At the end of each quadcopter arm, a two-part housing holds the motor, and this is its upper half; 1,600 a year. Positions run outward along the arm from the rotor's axis, and up from the plane of the 30 mm tube, which enters from −97 to −52 mm. The motor's 62 mm base sits at 12 mm height, with a 25 mm spigot, M3 threads at (±11, ±11) and a plug 7 x 20 mm at −25.5 mm. It lifts 120 N and twists with up to 3 N m. The lower half has M3 threads at (−86, ±20) and (−77, ±20), clearance holes at (14, ±24), and a lamp in its nose at 44 mm that needs shelter from rain. A speed controller, 56 x 34 mm, reaches 4 mm above the plane. A 1 mm gasket between the halves should be squeezed to 0.8 mm.

Tube seat, motor mount, controller cover and lamp shelter in one piece, 1,600 times a year, call for a casting. A380 die cast gives 2.5 mm walls with 2 degrees of draft, and parting in the tube's plane leaves no undercut.

The lower edge stops 0.4 mm above that plane, so two such halves leave the gasket 0.8 mm. Pads at the front screws reach the plane and act as stops. At the tube there are none, so the four rear screws close the halves on it.

Those screws pass ears 6.6 mm thick, blended into the ribbed sleeve and stiffened by three gussets each, because they carry the rotor's moment.

The motor's seat stands 0.5 mm proud of the roof and is milled flat, which sets the rotor square. The roof is 3 mm thick there. Spigot bore, plug slot, screw holes and the two front threads are machined too. The nose slopes down 25 degrees to 49 mm and overhangs the lamp's seat by 5 mm.

The model, in build123d:

```python
"""Pod top."""

from functools import cache
from math import asin, atan2, cos, degrees, hypot, radians, sin, tan
from build123d import *

ARM_D = 30
CLEAR = {2: 2.4, 2.5: 2.9, 3: 3.4, 4: 4.5}
PITCH = {2: 0.4, 2.5: 0.45, 3: 0.5, 4: 0.7}
BLIND_THREAD, BLIND_DRILL = 7, 9
LEAD_IN = 0.5
CLAMP_GAP = 0.4
POD_R, POD_H, POD_WALL, POD_DRAFT, NOSE_X, NOSE_HALF = 35, 11.5, 2.5, 2, 44, 20
HOOD_X, HOOD_SLOPE = 49, 25
POD_MOUTH, POD_STOP, POD_SLEEVE_R, POD_CONE_X = -97, -52, 18, -33
RIB_PITCH = 4.5
RIB_H = 1.5
RIBS = 10
POD_CLAMPS = [(x, y) for x in (-86, -77) for y in (20, -20)]
POD_EAR = 7
POD_EAR_L = 22.4
POD_EAR_HALF = 23.5
POD_GUSSET, POD_POCKET, POD_POCKET_R = 2.8, 7, 0.7  # each screw sits in a pocket between two gussets
POD_SCREWS = [(14, 24), (14, -24)]
POD_PAD_D = 7
SEAT_Z = 12
BASE_D = 62
SPIGOT_D = 25
BASE_SCREWS = [(sx * 11, sy * 11) for sx in (1, -1) for sy in (1, -1)]
PLUG_X = -25.5
PLUG_SLOT = (7, 20)
UP = (Align.CENTER, Align.CENTER, Align.MIN)
CUT = Mode.SUBTRACT


def bore(at, way, d, depth):
    """A round hole in the piece being built."""
    add(Solid.make_cylinder(d / 2, depth, Plane(at, z_dir=way)), mode=CUT)


def countersink(at, way, d, size=LEAD_IN):
    add(Solid.make_cone(d / 2 + size, d / 2, size, Plane(at, z_dir=way)), mode=CUT)


def tapped(at, way, d):
    """A blind thread at its major diameter, and the tap drill's hole beyond it."""
    bore(at, way, d, BLIND_THREAD)
    bore(at, way, d - PITCH[d], BLIND_DRILL)


def turned(points, mode=Mode.ADD):
    """Revolves (radius, z) points about Z in the piece being built."""
    revolve(Face(Wire.make_polygon([(r, 0, z) for r, z in points])), Axis.Z, mode=mode)


def turn(x, y, angle):
    c, s = cos(radians(angle)), sin(radians(angle))
    return x * c - y * s, x * s + y * c


def pod_plan(inset, nose=NOSE_X):
    r, tail = POD_R - inset, (POD_STOP + inset, POD_SLEEVE_R - 1 - inset)
    touch = turn(r, 0, degrees(atan2(tail[1], tail[0])) - 90 + degrees(asin(r / hypot(*tail))))
    with BuildSketch() as outline:
        Circle(r)
        Polygon(touch, tail, (tail[0], -tail[1]), (touch[0], -touch[1]), align=None)
        Rectangle(nose - inset, 2 * (NOSE_HALF - inset), align=(Align.MIN, Align.CENTER))
        fillet(outline.vertices().filter_by(lambda v: 20 < v.X < POD_R), 6 + inset)
        fillet(outline.vertices().group_by(Axis.X)[-1], 3.7 - inset)
    return outline.sketch


def half_round(points):
    """The upper half of a body turned about X from (x, radius) points."""
    return Solid.revolve(Face(Wire.make_polygon([(x, r, 0) for x, r in points])), 180, Axis.X)


def over_hood(inset):
    """All that lies over the cone that slopes from the motor's rim down the nose."""
    start, top = POD_R - 2, POD_H + 1 - inset / cos(radians(HOOD_SLOPE))
    return make_round((start, top), (start + 25, top - 25 * tan(radians(HOOD_SLOPE))), (start + 25, POD_H + 2), (start, POD_H + 2))


@cache
def pod_room(hooded, grow=0):
    """The inside of a pod half: tube seat, cable funnel and controller bay."""
    with BuildPart() as room:
        extrude(pod_plan(POD_WALL - grow), POD_H - POD_WALL + grow, (0, 0, 1), taper=POD_DRAFT + 1)
        fillet(room.faces().sort_by(Axis.Z)[-1].edges(), 0.6)
        if hooded:
            add(over_hood(POD_WALL - grow).split(Plane.YZ), mode=CUT)
        add(half_round([(POD_MOUTH, 0), (POD_MOUTH, ARM_D / 2 + LEAD_IN + grow), (POD_MOUTH + LEAD_IN, ARM_D / 2 + grow), (POD_STOP, ARM_D / 2 + grow),
                        (POD_STOP + 0.1, 13.5 + grow), (POD_CONE_X, 7.5 + grow), (POD_CONE_X, 0)]))
    return room.part


def pod_shoulder(reach, r, outline):
    """A slope from the top of each ear, that far out, up to that radius of the sleeve, within a drafted outline."""
    tip = (reach, POD_EAR)
    half = [(reach, 0), tip, turn(r, 0, degrees(atan2(POD_EAR, reach)) + 90 - degrees(asin(r / hypot(*tip))))]
    with BuildPart() as shoulder:
        with BuildSketch(Plane.YZ.offset(POD_MOUTH)):
            Polygon(*half, *[(-y, z) for y, z in reversed(half)], align=None)
        extrude(amount=POD_STOP - POD_MOUTH)
        extrude(outline, POD_SLEEVE_R, (0, 0, 1), taper=POD_DRAFT, mode=Mode.INTERSECT)
    return shoulder.part


def pod_ears():
    """The clamp's ears, blended into the sleeve; three of its ribs run out to their tips as gussets. The screws take 0.5 N m."""
    middle = (POD_CLAMPS[0][0] + POD_CLAMPS[-1][0]) / 2
    with BuildSketch() as plate:
        with Locations((middle, 0)):
            RectangleRounded(POD_EAR_L, 2 * POD_EAR_HALF, 1)
    with BuildSketch() as gusset:
        with Locations((middle, 0)):
            Rectangle(POD_GUSSET, 2 * POD_EAR_HALF)
    blend = pod_shoulder(POD_EAR_HALF - 2.5, POD_SLEEVE_R - 0.1, plate.sketch)
    rib = pod_shoulder(POD_EAR_HALF - 0.6, POD_SLEEVE_R + RIB_H - 0.1, gusset.sketch)
    with BuildPart() as ears:
        extrude(plate.sketch, POD_EAR, (0, 0, 1), taper=POD_DRAFT)
        add(blend)
        with GridLocations(2 * RIB_PITCH, 0, 3, 1):
            add(rib)
    return ears.part


def pod_pocket(x, y):
    with BuildPart() as pocket:
        with BuildSketch(Plane.XY.offset(POD_EAR)):
            SlotCenterPoint((x, 1.5 * y), (x, y), POD_POCKET)
        extrude(amount=POD_SLEEVE_R, taper=-1.5)
        fillet(pocket.faces().sort_by(Axis.Z)[0].edges(), POD_POCKET_R)
    return pocket.part


def pod_half(hooded):
    """A die-cast half with its open side down: ribbed sleeve, round body and nose."""
    ribs = [POD_MOUTH + 2 + RIB_PITCH * k for k in range(RIBS)]
    ears, pockets = pod_ears(), [pod_pocket(x, y) for x, y in POD_CLAMPS]
    with BuildPart() as ribbing:
        for x in ribs:
            add(half_round([(x - 1.4, POD_SLEEVE_R - 1), (x - 0.7, POD_SLEEVE_R + RIB_H), (x + 0.7, POD_SLEEVE_R + RIB_H), (x + 1.4, POD_SLEEVE_R - 1)]))
        with BuildSketch(Plane.YZ):
            Trapezoid(2 * POD_SLEEVE_R + 1, 25, 85, align=(Align.CENTER, Align.MIN))
        extrude(amount=POD_MOUTH, mode=Mode.INTERSECT)
    with BuildPart() as half:
        extrude(pod_plan(0, HOOD_X if hooded else NOSE_X), POD_H, (0, 0, 1), taper=POD_DRAFT)
        fillet(half.faces().sort_by(Axis.Z)[-1].edges(), 2 if hooded else 1.5)
        if hooded:
            add(over_hood(0).split(Plane.YZ), mode=CUT)
        add(half_round([(POD_MOUTH, 0), (POD_MOUTH + 0.6, POD_SLEEVE_R), (POD_STOP + 2, POD_SLEEVE_R), (POD_CONE_X, POD_H - 0.5), (POD_CONE_X, 0)]))
        add(ribbing.part)
        with BuildSketch(Plane.XY.offset(ARM_D / 2)):  # smooth spine
            with Locations(((ribs[0] + ribs[-1]) / 2 + 0.5, 0)):
                RectangleRounded(ribs[-1] - ribs[0] + 1, 12, 1)
        extrude(amount=POD_SLEEVE_R + RIB_H + 0.2 - ARM_D / 2, taper=5)
        add(ears)
        add(pockets, mode=CUT)
        add(pod_room(hooded), mode=CUT)
        for x, y in POD_SCREWS:
            with BuildSketch(Plane.XY.offset(POD_H - POD_WALL + 0.5)):
                SlotCenterPoint((x * 1.03, y * 1.03), (x, y), 9.5)
            extrude(amount=POD_WALL - POD_H - 0.5, taper=POD_DRAFT)
        split(bisect_by=Plane.XY.offset(CLAMP_GAP))  # the gasket's gap, which the clamp screws close on the tube
        with Locations(*POD_SCREWS):  # stops for the gasket
            Cylinder(POD_PAD_D / 2, CLAMP_GAP, align=UP)
    return half.part


@cache
def pod_top_casting():
    with BuildPart() as top:
        add(pod_half(True))
        with Locations((0, 0, POD_H - 0.5)):
            Cylinder(BASE_D / 2, SEAT_Z - POD_H + 0.5, align=UP)
    return top.part


def plug_slot(low, high):
    """The way for the motor's plug, in the piece being built."""
    with BuildSketch(Plane.XY.offset(low)) as slot:
        with Locations((PLUG_X, 0)):
            SlotOverall(PLUG_SLOT[1], PLUG_SLOT[0], rotation=90)
    extrude(slot.sketch, high - low, mode=CUT)


@cache
def make_round(*points):
    """A body of revolution about Z from (radius, z) points."""
    with BuildPart() as part:
        turned(points)
    return part.part


with BuildPart() as top:
    add(pod_top_casting())
    under = POD_H - POD_WALL
    bore((0, 0, under), (0, 0, 1), SPIGOT_D, 5)
    countersink((0, 0, SEAT_Z), (0, 0, -1), SPIGOT_D)
    for x, y in BASE_SCREWS:
        bore((x, y, under), (0, 0, 1), CLEAR[3], 5)
    plug_slot(under, SEAT_Z)
    for x, y in POD_CLAMPS:
        bore((x, y, 0), (0, 0, 1), CLEAR[3], POD_EAR)
    for x, y in POD_SCREWS:
        tapped((x, y, 0), (0, 0, 1), 3)

result = top.part
```
